- Carries a six-axis robot arm on top of a steel pedestal, and sets the arm's foot at its working height.
- Datum: the pedestal's axis. Pedestal top at 1,030 mm above floor, arm foot at 1,080 mm.
- Pedestal top: 272 mm square, 12 mm plate with a 132 mm square window; tapped M10 at x ±84, y ±26.
- Arm axis at x = 0, y = -12. Foot 190 mm square, four M10 screws on a 154 mm square, and two 6 mm pins at (64, 88) and (-64, -88) from the arm's axis.
- The arm's cable plug, 64 mm across, hangs from the foot and must pass down through.
- Load: 233 Nm of tilt at the arm's peak, in any direction.
- Indoors. 20 a year.

The two heights leave exactly 50 mm, and the two bolt patterns do not match, so one solid block takes both. It is milled from 6061 plate in two set-ups.

The block is 210 x 216 mm. The arm sits 12 mm off centre, so its foot reaches 107 mm to one side; the edge lies at 108.

Four M10 screws go down into the pedestal. Their heads sit in counterbores 18 mm wide and 12 deep, below the face that the arm stands on. Even if the 52 mm between their rows took all the tilt, each would carry 233 / 0.052 / 2 = 2.2 kN, which is light for M10.

The arm's screws get threads 24 mm deep, 2.4 diameters, as suits aluminium. Two 6 mm holes, 10 deep, take the pins. The 72 mm bore lets the plug through with 4 mm all round.

The part in CadQuery (millimetres):

```python
"""Adapter."""

import cadquery as cq

CLEAR = {2: 2.4, 2.5: 2.9, 3: 3.4, 4: 4.5, 5: 5.5, 6: 6.6, 8: 9, 10: 11, 12: 13.5, 16: 17.5}

PEDESTAL_Y = 12
ADAPTER_W, ADAPTER_T, ADAPTER_R = 210, 50, 12
ADAPTER_BOLTS = (2 * 84, 2 * 26)
ADAPTER_BORE = 72  # the arm's plug passes its bore
BASE_BOLTS = (2 * 77, 2 * 77)
BASE_DOWELS = [(64, 88), (-64, -88)]

arm = (0, -PEDESTAL_Y, ADAPTER_T)

adapter = (
    cq.Workplane("XY")
    .rect(ADAPTER_W, ADAPTER_W + 6)
    .extrude(ADAPTER_T)
    .edges("|Z")
    .fillet(ADAPTER_R)
)
adapter = (
    adapter.faces(">Z")
    .workplane(origin=(0, 0, ADAPTER_T))
    .rarray(*ADAPTER_BOLTS, 2, 2)
    .cboreHole(CLEAR[10], 18, 12)
)
adapter = (
    adapter.faces(">Z")
    .workplane(origin=arm)
    .hole(ADAPTER_BORE)
    .faces(">Z")
    .workplane(origin=arm)
    .rarray(*BASE_BOLTS, 2, 2)
    .hole(10, 24)
    .faces(">Z")
    .workplane(origin=arm)
    .pushPoints(BASE_DOWELS)
    .hole(6, 10)
)

result = adapter
```
